Please design the distance piece between a belt idler and the swinging arm that carries it; together they form a mower's clutch.

From the arm's face outward: the idler's fixed steel core, 22 mm across, begins at 16 mm, and the middle of its belts is at 38 mm. One M10 bolt runs through core, distance piece and arm and clamps them. The arm's end is rounded to a 14 mm radius about that bolt.

When the clutch is in, the belts press on the idler with about 150 N, and they run at 24 m/s beside a single-cylinder diesel, so it shakes. Dust and damp get everywhere. We need 300 a year.

Left to itself, an M10 bolt would bend: 150 N at 38 mm is 5.7 N m, or over 100 MPa at the thread's root, at every shake. Clamped between arm and core, a stiff sleeve takes that moment as pressure on its end faces.

So I make it as wide as the core, 22 mm, which also stays inside the arm's 28 mm end. The stress falls to about 7 MPa at its chamfered ends. Length is the 16 mm gap, and the 10.2 mm bore keeps the bolt central.

S235 bar, turned, with both faces square to the bore, since they set the idler's alignment with its belts. Outer edges are chamfered 0.5 mm, and zinc keeps rust out of the joint.

The model, in FreeCAD:

```python
"""Clutch idler post."""

import FreeCAD as App
import Part
from FreeCAD import Vector

PULLEY_W = 44
FIRST_Y = 152
JOCKEY_CORE = 22
POST_BORE = 10.2
CLUTCH_ARM_Y = 190
outside = JOCKEY_CORE
bore = POST_BORE
length = CLUTCH_ARM_Y - FIRST_Y - PULLEY_W / 2

ring = Part.makeCylinder(outside / 2, length)
ring = ring.cut(Part.makeCylinder(bore / 2, length + 2, Vector(0, 0, -1)))
rims = [e for e in ring.Edges
        if isinstance(e.Curve, Part.Circle) and abs(e.Curve.Radius - outside / 2) < 1e-6]
ring = ring.makeChamfer(0.5, rims)

result = ring
Part.show(result)
```
